This part joins a bought swivel caster to the rocker of an indoor transport robot. Take the swivel axis as datum. Below, the caster offers a 76 mm square plate, 4 mm thick, with four 9 mm holes on a 56 mm square, for M8 x 12 screws put in from underneath. Above, the rocker's 12 mm steel side plate runs fore and aft on edge, from 8 mm inboard to 4 mm outboard of the axis. The floor pushes up with 1 kN, 18 mm off the axis in any direction as the caster swivels. The yearly need is 1,000.

A plate on edge offers no face for four screws, so a flat pad is welded under it. I cut it by laser from 8 mm S235, the same weldable steel as a plain rocker plate. It matches the caster's 76 mm square, with corners of 8 mm radius, so the caster is backed over its whole face.

The four M8 threads lie on the 56 mm square, at least 16 mm clear of the side plate. The screws have 8 mm left after the caster's plate, so they use the full thickness and end flush. With the wheel swung outboard, the load acts 20 mm from the middle of the side plate. That is 20 N m, or 25 MPa across 76 x 8 mm. The holes are cut with the outline and tapped after welding, so heat and spatter do not spoil the threads. The tap follows the holes, so it does not correct their spacing; the caster's 9 mm holes leave 0.5 mm all round each screw for what the weld shifts.

The part in OpenSCAD (millimetres):

```openscad
// Caster pad.

$fn = 96;

LINK_T = 8;
CASTER_PLATE = 76;
CASTER_BOLTS = 56;
eps = 0.01;

function square_of(a) = [for (i = [-1, 1], j = [-1, 1]) [i * a / 2, j * a / 2]];

module rounded(w, h, r) {
    offset(r) square([w - 2 * r, h - 2 * r], center = true);
}

module bore(d, z0, z1, at = [[0, 0]]) {
    for (p = at)
        translate([p[0], p[1], z0 - eps])
            cylinder(d = d, h = z1 - z0 + 2 * eps);
}

difference() {
    linear_extrude(LINK_T) rounded(CASTER_PLATE, CASTER_PLATE, 8);
    bore(8, 0, LINK_T, square_of(CASTER_BOLTS));
}
```
